Under a drone's nose, this plate is the floor of a camera gimbal's control case and the mount for the arm that carries the camera. From its centre, with y toward the tail, a case 56 mm square stands on it with M3 screws from below at (±25.5, ±25.5), a circuit board with M3 threads at (±15.25, ±15.25), and the camera's arm, 24 mm wide, bolts underneath with M3 screws at (±7, 12). The arm holds 0.2 kg, 45 mm ahead of its screws, and landings reach 3 g; leads leave downward at (±19, -3) through grommets made for 8 mm holes in a 2 mm wall. It sees rain, and 100 a year are made.

Two millimetres suits the grommets, so I check the strength at that thickness. At 3 g the camera gives 0.2 x 29.4 x 45 = 265 N mm. Across a 24 mm wide strip, less the arm's two 4.2 mm holes, that is 25 MPa, little for 5052, which also resists weather. The plate is laser-cut and anodised.

The arm's screws come from below, and the case hides their other end. The plate therefore holds two clinch nuts, in 4.2 mm holes. The screws for case and board pass through 3.4 mm holes into threads above.

The outline is 63 mm square with 5 mm corners, which leaves metal round the corner screws. Its sides are waisted by 3 mm, to 28.5 mm from the centre, and so still cover the case's 28 mm.

The model, in FreeCAD:

```python
"""Gimbal plate."""

import math
import FreeCAD as App
import Part
from FreeCAD import Vector

Z = Vector(0, 0, 1)
CLEAR = {3: 3.4, 4: 4.5}  # clearance holes
CLINCH_HOLE = 4.2  # self-clinching nut M3
MOUNT_Y = 33
GIMBAL_T = 2
FRAME_POST = 25.5
BRAIN_HOLE = 15.25
HANGER_SCREWS = [(-7, 45), (7, 45)]
GIMBAL_WAYS, WAY_D = [(-19, 30), (19, 30)], 8  # lead holes; their y and the arm screws' count from the camera, MOUNT_Y ahead of the plate's centre


def pegs(points, way, d, length):
    """Round bosses that start at the points and run along way."""
    return [Part.makeCylinder(d / 2, length, Vector(*p), way) for p in points]


def level(points, z):
    return [(x, y, z) for x, y in points]


def corners(x, y, at=(0, 0)):
    return [(at[0] + i * x, at[1] + j * y) for i in (1, -1) for j in (1, -1)]


def polar(r, angle):
    return r * math.cos(math.radians(angle)), r * math.sin(math.radians(angle))


def circle_of(r, count, start=0, at=(0, 0)):
    return [(at[0] + x, at[1] + y) for x, y in (polar(r, start + k * 360 / count) for k in range(count))]


reach = FRAME_POST + 6
plate = Part.makeBox(2 * reach, 2 * reach, GIMBAL_T, Vector(-reach, -reach, 0))
plate = plate.makeFillet(5, [e for e in plate.Edges if abs(e.CenterOfMass.z - GIMBAL_T / 2) < 1e-6])

holes = pegs(level(circle_of(reach + 67, 4), 0), Z, 140, GIMBAL_T)  # waisted sides
holes += pegs(level(corners(FRAME_POST, FRAME_POST) + corners(BRAIN_HOLE, BRAIN_HOLE), 0), Z, CLEAR[3], GIMBAL_T)
holes += pegs([(x, y - MOUNT_Y, 0) for x, y in HANGER_SCREWS], Z, CLINCH_HOLE, GIMBAL_T)
holes += pegs([(x, y - MOUNT_Y, 0) for x, y in GIMBAL_WAYS], Z, WAY_D, GIMBAL_T)

result = plate.cut(holes).removeSplitter()
Part.show(result)
```
